Bottom fitting for the anti-drip valve over a drone's spray disc. Heights are from the underside of the plastic ear that it enters from below. The disc's face spins 6 mm under that, and the disc comes off before your part does.

The ear is 8 mm thick with a 6.6 mm hole. On top of it stands the valve body, with an M6 thread 14.5 mm deep, and your part draws the body down on the ear. At 21 mm a spring, 3.8 mm outside and of 0.3 mm wire, needs a flat seat. Liquid comes down through the spring and must leave sideways into a 2.8 mm way that opens into the ear's hole at 3.5 mm. You meter the flow: up to 0.85 l/min at about 1 bar, with wettable powders in it. It has to come out with a spanner for cleaning, and it may stop at any angle when tightened. 400 a year.

The fitting can stop at any angle, so its outlet can't rely on facing the way in the ear. I turn a neck, 4.6 mm across and 5 mm long, inside the 6.6 mm hole. That leaves a 1 mm ring of space all round, and the liquid finds its way from wherever the hole points.

One 2 mm cross hole in the neck meters the flow. At 0.85 l/min the liquid runs through it at 4.5 m/s and loses roughly a quarter of a bar, and 2 mm is wide for powders. A 2.5 mm bore leads to it from the top and stops short of the head, so nothing runs out below.

Above the neck is an M6 thread up to 21 mm, where the flat end seats the spring. The part is 316 stainless, turned from 9.525 mm hexagon bar, whose flats serve the spanner. The head is 4 mm high, which leaves 2 mm over the spinning disc.

The model, in FreeCAD:

```python
"""Valve tip. Clamps the valve on the plastic ear and seats its spring; a hole in its neck meters the flow into the way in the ear."""

import math

import FreeCAD as App
import Part
from FreeCAD import Vector

TIP_HEAD_AF, TIP_HEAD_H, TIP_L, TIP_ORIFICE_D, TIP_WAY_D = 9.525, 4, 21, 2, 2.5
TIP_RELIEF_D, TIP_RELIEF_W = 4.6, 5

corner_r = TIP_HEAD_AF / 2 / math.cos(math.radians(30))
corners = [
    Vector(corner_r * math.cos(math.radians(60 * i)), corner_r * math.sin(math.radians(60 * i)), -TIP_HEAD_H)
    for i in range(6)
]
head = Part.Face(Part.makePolygon(corners + corners[:1])).extrude(Vector(0, 0, TIP_HEAD_H))

neck = Part.makeCylinder(TIP_RELIEF_D / 2, TIP_RELIEF_W)
shank = Part.makeCylinder(6 / 2, TIP_L - 0.7 - TIP_RELIEF_W, Vector(0, 0, TIP_RELIEF_W))
end = Part.makeCone(6 / 2, 6 / 2 - 0.7, 0.7, Vector(0, 0, TIP_L - 0.7))
tip = head.multiFuse([neck, shank, end]).removeSplitter()

way = Part.makeCylinder(TIP_WAY_D / 2, TIP_L - 1, Vector(0, 0, 1))
orifice = Part.makeCylinder(TIP_ORIFICE_D / 2, TIP_RELIEF_D, Vector(0, 0, TIP_RELIEF_W / 2), Vector(-1, 0, 0))
tip = tip.cut(way).cut(orifice)

result = tip
Part.show(result)
```
